A robot's road wheel sits outboard of its track, on the same drive. This part carries the wheel and turns it.

Datum: the drive flange's face.
- Drive flange: 84 mm across, six M5 screws on a 74 circle, centring spigot 40 × 2 mm.
- Wheel: middle plane 66 mm out, web 12 mm thick, bore 22 mm, two 6 mm drive pins on a 34 circle. A cap 32 mm long lies outside the web and is clamped by one M12 bolt from outside.
- The wheel comes off with one spanner; the pins stay behind.
- Torque 50 N m. The tyre, 149 mm in radius, carries 427 N, and as much sideways in a skid turn.
- Mud and water.
- 160 a year.

One turned piece of 7075-T6 spans from the drive flange to the wheel, with its holes drilled from both ends.

The flange is 84 mm across and 7 mm thick; a 40 mm recess in its face centres it on the drive. From there a 46 mm neck runs to a shoulder at 60 mm, where the wheel's web begins. It is bored to 36 mm over most of its length to save weight. At the flange the load makes 427 × (0.059 + 0.149) = 89 N m, only 15 MPa in that tube.

The last 20 mm before the shoulder stays solid for the drive pins, pressed into reamed holes 12 mm deep. At 50 N m each carries 1.5 kN. Beyond it a 21.9 mm spigot centres wheel and cap. It ends 4 mm inside the cap, so the M12 bolt clamps the wheel and not the spigot.

Bare 7075 pits in mud and water, most of all beside steel pins and a steel bolt. So the part is anodised after machining, about 15 µm thick, with the pin holes and the thread plugged. The layer grows outward by about 7 µm a side; the recess and the spigot are to size over it. The plugged holes stay bare and are sealed instead: the pins are pressed in afterwards with retaining compound, and the bolt goes in with a medium-strength sealing thread locker, which a spanner breaks loose and which is renewed each time the wheel comes off.

The part in build123d (millimetres):

```python
"""Stub axle. z runs outward along its axis from the robot's middle plane; the drive flange's face is at z = 198."""

import math
from collections import defaultdict, namedtuple
from build123d import *

SHAFT_FLANGE = 4
DOWEL_TIGHT = 0.02
HUB_R = 42
HUB_FACE = 194
HUB_PCD = 74
WHEEL_Y = 264
RIM_WEB = 6
STUB_D = 22
DRIVE_PIN_PCD = 34
CAP_TOP = 302
PITCH = {3: 0.5, 4: 0.7, 5: 0.8, 6: 1, 8: 1.25, 12: 1.75}
CLEAR = {3: 3.4, 4: 4.5, 5: 5.5, 6: 6.6, 8: 9}
DRILL_POINT = 118
X, Y, Z = Vector(1, 0, 0), Vector(0, 1, 0), Vector(0, 0, 1)
Bore = namedtuple("Bore", "place d depth blind pitch sink ream flat", defaults=(False, 0, 0, False, False))


def polar(r, angle, about=(0, 0)):
    return about[0] + r * math.cos(math.radians(angle)), about[1] + r * math.sin(math.radians(angle))


def circle_of(d, count, start=0, about=(0, 0)):
    return [polar(d / 2, start + 360 * k / count, about) for k in range(count)]


def facing(point, normal):
    return Plane(origin=point, z_dir=normal).location


def on(z, points, normal=Z):
    return [facing((x, y, z), normal) for x, y in points]


def tapped(d, depth, places, blind=True, pitch=None):
    return [Bore(p, d, depth, blind, pitch or PITCH[d]) for p in places]


def drilled(d, depth, places, **kind):
    return [Bore(p, d, depth, **kind) for p in places]


def core_of(hole):
    """Diameter and depth of the drill that starts a hole."""
    if not hole.pitch:
        return hole.d, hole.depth
    return round(hole.d - hole.pitch + 0.01, 1), hole.depth + 2.5 * hole.pitch * hole.blind


def drill(holes):
    """Cuts a hole table into the part that is being built."""
    kinds = defaultdict(list)
    for hole in holes:
        kinds[hole._replace(place=None)].append(hole.place)
    for hole, places in kinds.items():
        (core, depth), r = core_of(hole), hole.d / 2
        mouth = [(hole.sink / 2, 0), (r, r - hole.sink / 2)] if hole.sink else [(r, 0)]
        run_out = [(core / 2, -hole.depth), (core / 2, -depth)] if depth > hole.depth else []
        point = core / 2 / math.tan(math.radians(DRILL_POINT / 2)) * (hole.blind and not hole.flat)
        with BuildPart(mode=Mode.PRIVATE) as tool:
            turned([(0, 0), *mouth, (r, -hole.depth), *run_out, (0, -depth - point)])
        with Locations(*places):
            add(tool.part, mode=Mode.SUBTRACT)


def broken(profile):
    """A profile's points; a third number is the chamfer at that corner."""
    points = []
    for k, (r, z, *size) in enumerate(profile):
        if not size:
            points.append((r, z))
            continue
        for other in (profile[k - 1], profile[(k + 1) % len(profile)]):
            share = size[0] / math.dist((r, z), other[:2])
            points.append((r + (other[0] - r) * share, z + (other[1] - z) * share))
    return points


def turned(profile, mode=Mode.ADD, at=(0, 0)):
    """Revolves a profile of (radius, z) about an upright axis."""
    with BuildSketch(Plane(origin=(*at, 0), x_dir=X, z_dir=-Y), mode=Mode.PRIVATE) as section:
        Polygon(*broken(profile), align=None)
    revolve(section.sketch, Axis((*at, 0), Z), mode=mode)


HUB_SCREWS = circle_of(HUB_PCD, 6, 30)
STUB_Z = HUB_FACE + SHAFT_FLANGE
RIM_Z, DRIVE_PINS = WHEEL_Y - RIM_WEB, circle_of(DRIVE_PIN_PCD, 2)
# Anodised after machining, with the pin holes and the thread plugged; sizes are over the layer
STUB_AXLE_PROFILE = [(0, STUB_Z + 40), (18, STUB_Z + 40), (18, STUB_Z + 3), (20, STUB_Z + 3), (20, STUB_Z, 0.5), (HUB_R, STUB_Z, 0.5), (HUB_R, STUB_Z + 7, 0.5), (23, STUB_Z + 7, 1),
                     (23, RIM_Z, 0.5), (STUB_D / 2 - 0.05, RIM_Z), (STUB_D / 2 - 0.05, CAP_TOP - 4, 1), (0, CAP_TOP - 4)]
STUB_AXLE_HOLES = [*drilled(CLEAR[5], 7, on(STUB_Z, HUB_SCREWS, -Z)), *drilled(6 - DOWEL_TIGHT, 12, on(RIM_Z, DRIVE_PINS), blind=True, ream=True), *tapped(12, 26, on(CAP_TOP - 4, [(0, 0)]))]
profile = STUB_AXLE_PROFILE
holes = STUB_AXLE_HOLES

with BuildPart() as piece:
    turned(profile)
    drill(holes)

result = piece.part
```
